Two of these screws lock a rotary table by pressing a jaw onto its rim; that makes 60 a year. Heights count from the machined seat on the cradle.

The cradle has an M8 thread, 21 mm deep from the seat. The jaw, with an 8.4 mm hole, has its top at 23 mm, and a 14 x 8 x 1 mm washer lies on it. A 160 N spring lifts the jaw. The table's rim stands 10 mm from the screw's axis and reaches up to 41 mm. The hand lever is a 10 mm rod with a knurled 9.02 mm pin, 12 mm long, pressed into the screw. It leaves the screw 34 mm above the seat and rises 10 degrees outward. The operator pulls with 100 N at 90 mm. Coolant reaches everything.

100 N at 90 mm is 9 N m, which an M8 thread turns into about 9 / (0.2 x 0.008) = 5.6 kN, or 154 MPa on its 36.6 mm² stress area. 42CrMo4 carries that with plenty in hand for a rough pull.

The screw is turned from bar. Its 41 mm shank passes jaw and washer and leaves 17 mm in the cradle, two diameters, still 4 mm short of the thread's end. The head is 18 mm across, so 4.5 mm of metal stands on each side of the lever's seat. A spot face at the seat's mouth gives the lever's shoulder a flat to stop on. The 9 mm seat is reamed right through, so the stump of a bent lever can be driven out from behind on the bench. The rim, 1 mm from the head, leaves no room for a punch there and stops the lever from turning the screw out, so the clamp is first slackened and the lever cut off flush with the head's round; grips on the head, held from the side away from the rim, then turn the screw out against the spring alone. The head's top edge is rounded by 2 mm for the hand.

The part in CadQuery (millimetres):

```python
"""Clamp screw. z = 0 is the underside of its head, 24 mm above the cradle's seat when the jaw is down."""

import math
import cadquery as cq

EDGE = 0.5  # broken edges
CLAMP_HEAD_D = 18
CLAMP_HEAD_L = 17
CLAMP_SHANK_L = 41
LEVER_D = 10
LEVER_PIN_D = 9
LEVER_RISE = 10

# head
screw = (
    cq.Workplane("XY")
    .circle(CLAMP_HEAD_D / 2)
    .extrude(CLAMP_HEAD_L)
    .faces(">Z").edges().fillet(2)
    .faces("<Z").edges().chamfer(EDGE)
)

# shank
screw = (
    screw.faces("<Z").workplane()
    .circle(8 / 2)
    .extrude(CLAMP_SHANK_L)
    .faces("<Z").edges().chamfer(1)
)

# lever seat: looks outward from the z axis, and upward by LEVER_RISE
rise = math.radians(LEVER_RISE)
lever_seat = cq.Plane(
    origin=(CLAMP_HEAD_D / 2 - 2, 0, CLAMP_HEAD_L / 2 + 1.5),
    xDir=(0, 1, 0),
    normal=(math.cos(rise), 0, math.sin(rise)),
)
counterbore = cq.Workplane(lever_seat).circle((LEVER_D + 0.5) / 2).extrude(4)
pin_hole = cq.Workplane(lever_seat).circle(LEVER_PIN_D / 2).extrude(-(CLAMP_HEAD_D + 0.5))

result = screw.cut(counterbore).cut(pin_hole)
```
